- This is the socket at the tip of a coaxial probe shaft. It holds a needle and passes its signal to the line's centre conductor.
- Needle: standard tungsten, straight shank 0.508 mm across, pushed in 13 mm. Users change it with tweezers and no other tool. It must stay put while its point presses very lightly on a contact pad.
- Datum: the front face of the insulating liner around the socket, where the needle enters. The liner's bore is 1.3 mm and runs back 15.5 mm, to the cable's dielectric.
- Conductor: 0.455 mm copper, on the liner's axis. Its bare end lies 13 mm behind the datum.
- The line is 50 ohm; a short mismatch at the socket is accepted.
- Room air, 15 to 35 °C; isopropanol may reach the tip.
- Yearly need: 300.

A screw would not fit in a 1.3 mm bore, so the grip comes from a slight bend. I use nickel silver tube, 0.9 mm outside and 0.6 mm inside, which solders well and needs no plating. It is cut to 15 mm and bowed.

Two legs lean 2° each and put the middle 0.22 mm off line. The shank has 0.6 − 0.508 = 0.09 mm of play, so it must flex by 0.13 mm. As a 13 mm beam it presses with 48 × 400,000 × 0.00327 / 13³ × 0.13 = 3.7 N, an estimate still to be tested. Tweezers can overcome the friction.

The bowed tube takes 0.9 + 0.22 = 1.12 mm of the liner's bore, and epoxy fixes it there. The last 2 mm are soldered over the conductor. A 0.8 mm countersink guides the needle in.

The socket is about twice as thick as the conductor, so the line drops below 50 ohm there.

The model, in CadQuery:

```python
"""Core tube."""

from math import cos, radians, sin, tan
import cadquery as cq

CORE_D, CORE_BORE, CORE_L, CORE_MOUTH = 0.9, 0.6, 15, 0.8
BOW, BOW_R = 2, 10  # the bowed core tube springs a straight 0.508 shank by 0.13, with about 4 N
NEEDLE_IN = 13  # as far as the end of the conductor

bow_x, bow_z = sin(radians(BOW)), cos(radians(BOW))
crest = NEEDLE_IN / 2 * tan(radians(BOW))
# from each corner of the path to the ends of its arc
top_t = BOW_R * tan(radians(BOW / 2))
crest_t = BOW_R * tan(radians(BOW))

path = (
    cq.Workplane("XZ")
    .moveTo(0, CORE_L)
    .lineTo(0, NEEDLE_IN + top_t)
    .tangentArcPoint((top_t * bow_x, NEEDLE_IN - top_t * bow_z), relative=False)
    .lineTo(crest - crest_t * bow_x, NEEDLE_IN / 2 + crest_t * bow_z)
    .tangentArcPoint((crest - crest_t * bow_x, NEEDLE_IN / 2 - crest_t * bow_z), relative=False)
    .lineTo(0, 0)
)

mouth = cq.Solid.makeCone(
    CORE_MOUTH / 2, 0, CORE_MOUTH / 2, pnt=cq.Vector(0, 0, 0), dir=cq.Vector(bow_x, 0, bow_z)
)

core = (
    cq.Workplane("XY", origin=(0, 0, CORE_L))
    .circle(CORE_D / 2)
    .circle(CORE_BORE / 2)
    .sweep(path)
    .cut(cq.Workplane(obj=mouth))
)

result = core
```
